A microSD card sits behind the left flank of a small drone, and needs a door that keeps dust out and opens with a fingernail. In mm, x is outward from the centreline, y aft, z up.

- Opening: y = 55 to 69 at the bottom, each side leaning in by 1 degree as it rises; z = 5 to 12.6. The sill is a separate cover.
- Flank: outer face at x = 22.6 to 22.7, inner face at x = 21.2.
- Above the opening a shoulder of the frame juts out from the flank, its underside at z = 13.4. The door must stay below it.
- Card: 11 wide, centred at y = 62, lying between z = 10.8 and 12.6. When latched its end stands at x = 21.8, inside the wall's thickness.
- The door must hold by itself, through vibration, and survive being opened often.
- No part of it may reach further in than the wall.
- Volume: 500,000 a year.

An elastic plug holds without a catch, so the door is one moulding in TPU.

The plug is 13.6 mm wide and stops at x = 21.3, just short of the wall's inner face. Four small ribs on its ends stand 0.1 to 0.2 mm proud of the opening and are squeezed when it goes in. Gripping on ribs keeps the push light and forgives scatter in both mouldings.

The latched card reaches 0.5 mm into the plug's space. The plug is therefore hollow, 11.8 mm wide inside, and has no top wall, because the card lies right under the opening's upper edge.

A 0.9 mm flange, 15.6 x 9 mm, lies on the flank and covers the gap all round. At its rear end a tab stands 0.6 mm higher, for a nail. There is no tether, so the door can be lost.

CAD program (CadQuery, mm):

```python
"""Card door."""

import math
import cadquery as cq

SILL_Z = 5
FLANK_X = 22.6
BAY_X = 20.4
CARD_Y, CARD_HALF, CARD_TOP = 62, 7, 12.6
SIDE = "YZ"  # sketches in (y, z), depth along x

CARD_PLUG_X = BAY_X + 0.9
CARD_FLANGE_X = FLANK_X + 0.15
DOOR_FLANGE = 0.9
SOFT_FIT = 0.15
GRIP_RIB = 1
CARD_TAB = (CARD_Y + CARD_HALF + 0.8, CARD_Y + CARD_HALF + 3.4, SILL_Z + 1.5, SILL_Z + 5.5)
TAB_LIFT = 0.6  # room for a nail under a door's tab


def make_card_door():
    half = CARD_HALF - 0.2
    plug = CARD_FLANGE_X - CARD_PLUG_X
    y0, y1, z0, z1 = CARD_TAB

    flange = (
        cq.Workplane(SIDE, origin=(CARD_FLANGE_X, CARD_Y, (SILL_Z + CARD_TOP) / 2))
        .placeSketch(cq.Sketch().rect(2 * (CARD_HALF + 0.8), CARD_TOP - SILL_Z + 1.4).vertices().fillet(1))
        .extrude(DOOR_FLANGE, taper=8)
    )
    tab = (
        cq.Workplane(SIDE, origin=(CARD_FLANGE_X + TAB_LIFT, 0, 0))
        .moveTo(y0 - 1.2, z0)
        .rect(y1 - y0 + 1.2, z1 - z0, centered=False)
        .extrude(DOOR_FLANGE, taper=3)
    )
    frame = (
        cq.Workplane(SIDE, origin=(CARD_PLUG_X, 0, 0))
        .moveTo(CARD_Y - half, SILL_Z + 0.05)
        .rect(2 * half, CARD_TOP - SILL_Z - 0.15, centered=False)
        .extrude(plug)
    )
    rib = cq.Solid.makeCone(
        GRIP_RIB / 2,
        GRIP_RIB / 2 - plug * math.tan(math.radians(2)),
        plug,
        cq.Vector(0, 0, 0),
        cq.Vector(0, 0, -1),
    )
    reach = CARD_HALF - 0.07 + SOFT_FIT - GRIP_RIB / 2
    ribs = (
        cq.Workplane(SIDE, origin=(CARD_FLANGE_X, 0, 0))
        .pushPoints([(CARD_Y + side * reach, z) for side in (1, -1) for z in (SILL_Z + 1.5, CARD_TOP - 1.5)])
        .eachpoint(lambda loc: rib.moved(loc), useLocalCoordinates=True)
    )
    hollow = (
        cq.Workplane(SIDE, origin=(CARD_PLUG_X, 0, 0))
        .moveTo(CARD_Y - half + 0.9, SILL_Z + 1)
        .rect(2 * (half - 0.9), CARD_TOP - SILL_Z, centered=False)
        .extrude(plug, taper=2)
    )
    return flange.union(tab).union(frame).union(ribs).cut(hollow)


result = make_card_door()
```
